Please design the 500 ml vessel in which chemists boil and evaporate liquids, at most half full, from full vacuum to atmospheric pressure and from −80 to 300 °C. It meets solvents and acids, but not hydrofluoric or hot phosphoric acid, and users must see inside.

Everything shares one upright axis; depths are from the mouth plane.
- A standard ground cone enters from above: 29.2 mm across at the mouth, 26.0 mm at 32 mm depth. Vacuum pulls it in with 68 N, and the joint must seal.
- A spring clip pushes on sideways and bears upward at about 8 mm depth, on a step of at least 1.5 mm a side.
- Clamp jaws opening to 40 mm close on a straight length from 37 to 49 mm depth.
- The round bottom sits in a mantle made for a 105 ± 2 mm sphere.

Keep it under 190 mm tall and 160 g. We need 20,000 a year, and there is money for one blow mould.

Heat, acids and sight inside point to borosilicate glass 3.3, whose low expansion keeps thermal stress down. The bulb is a 105 mm sphere with a 1.5 mm wall. Vacuum puts it in compression at 0.101 × 52.5 / 3 = 1.8 MPa; a 2 mm wall would break the mass limit.

A 30 mm flare leads into a 34 mm neck, straight for 13.7 mm where the jaws close. Bulb, flare and most of this neck are blown in the mould. A blown inside is too uneven for a ground taper, so the socket is tooled from heavy-wall tube and fused on in the straight neck, then the flask is annealed and ground.

The socket keeps 1.8 mm of wall behind the seat. From the seat's end the bore widens over 4 mm, so the grinding tool runs out free. A solid bead, 36 mm across, gives the clip a 2.0 mm step and stiffens the mouth against the wedging cone. A 0.6 mm rounding protects the ground edge. The flask is 170 mm tall and weighs about 140 g.

The part in FreeCAD (millimetres):

```python
"""Flask, mouth up. z runs up from the bottom of the bulb; the mouth plane is at z = 170."""

import math

import FreeCAD as App
import Part
from FreeCAD import Vector

HEIGHT = 170
BULB_D = 105  # ISO 4797, 500 ml
BULB_WALL = 1.5
NECK_D = 34
NECK_WALL = 2
FLARE_R = 30  # blend from bulb to neck
SEAT_D = 29.2  # ISO 383 socket NS 29/32, at the mouth
SEAT_LENGTH = 32
SEAT_TAPER = 1 / 10  # on the diameter
LEAD_IN_R = 0.6
SOCKET_WALL = 1.8
SHOULDER_H = 2.5  # step from the socket out to the neck
SHOULDER_R = 4
WAIST_R = 2
RELIEF_H = 4  # the bore widens from the very end of the seat, so that a cone runs out free
BEAD_D = 36  # stands 2 proud of the socket, for a size 29 joint clip
BEAD_H = 8.5
BEAD_SLOPE_H = 1
BEAD_TOP_R = 2
BEAD_UNDER_R = 1
CENTRE_Z = BULB_D / 2
SEAT_Z = HEIGHT - SEAT_LENGTH
BEAD_Z = HEIGHT - BEAD_H
BORE_R = NECK_D / 2 - NECK_WALL
RELIEF = (BORE_R, SEAT_Z - RELIEF_H, SHOULDER_R)  # r, z and rounding where the relief meets the neck's bore


def seat_r(z):
    """Radius of the ground cone at height z."""
    return (SEAT_D - SEAT_TAPER * (HEIGHT - z)) / 2


def half_section(bulb_r, flare_r, corners):
    """A bulb that flares into a neck; corners are (r, z, rounding), from the neck's top to the mouth."""
    neck_r = corners[0][0]
    pole = Vector(0, 0, CENTRE_Z - bulb_r)
    top = Vector(0, 0, HEIGHT)

    # the flare touches the bulb at root and the neck at neck
    centre = Vector(0, 0, CENTRE_Z)
    reach = bulb_r + flare_r
    flare_x = neck_r + flare_r
    flare = Vector(flare_x, 0, CENTRE_Z + math.sqrt(reach**2 - flare_x**2))
    root = centre + (flare - centre) * (bulb_r / reach)
    neck = flare - Vector(flare_r, 0, 0)
    middle = flare + ((root - flare) + (neck - flare)).normalize() * flare_r
    curves = [
        Part.Arc(pole, Vector(bulb_r, 0, CENTRE_Z), root),
        Part.Arc(root, middle, neck),
    ]

    points = [neck] + [Vector(r, 0, z) for r, z, _ in corners] + [top]
    start = neck
    for (_, _, rounding), before, corner, after in zip(corners, points, points[1:], points[2:]):
        if rounding:
            u = (before - corner).normalize()
            v = (after - corner).normalize()
            half_angle = u.getAngle(v) / 2
            setback = rounding / math.tan(half_angle)
            first = corner + u * setback
            last = corner + v * setback
            middle = corner + (u + v).normalize() * (rounding / math.sin(half_angle) - rounding)
            curves += [Part.LineSegment(start, first), Part.Arc(first, middle, last)]
            start = last
        else:
            curves.append(Part.LineSegment(start, corner))
            start = corner
    curves += [Part.LineSegment(start, top), Part.LineSegment(top, pole)]
    return Part.Face(Part.Wire([c.toShape() for c in curves]))


def outside():
    """Bulb, neck, shoulder, socket and bead."""
    return half_section(BULB_D / 2, FLARE_R, [
        (NECK_D / 2, SEAT_Z - SHOULDER_H, SHOULDER_R),
        (seat_r(SEAT_Z) + SOCKET_WALL, SEAT_Z, WAIST_R),
        (seat_r(BEAD_Z) + SOCKET_WALL, BEAD_Z, BEAD_UNDER_R),
        (BEAD_D / 2, BEAD_Z + BEAD_SLOPE_H, BEAD_UNDER_R),
        (BEAD_D / 2, HEIGHT, BEAD_TOP_R),
    ])


def room():
    """Inside of bulb and neck, relief and ground seat."""
    return half_section(BULB_D / 2 - BULB_WALL, FLARE_R + NECK_WALL, [
        RELIEF,
        (seat_r(SEAT_Z), SEAT_Z, 0),
        (seat_r(HEIGHT), HEIGHT, 0),
    ])


axis = Vector(0, 0, 1)
flask = outside().revolve(Vector(0, 0, 0), axis, 360)
flask = flask.cut(room().revolve(Vector(0, 0, 0), axis, 360))
mouth = [
    e for e in flask.Edges
    if all(
        abs(v.Z - HEIGHT) < 1e-4 and abs(math.hypot(v.X, v.Y) - seat_r(HEIGHT)) < 1e-4
        for v in e.Vertexes
    )
]
flask = flask.makeFillet(LEAD_IN_R, mouth)

result = flask
Part.show(result)
```
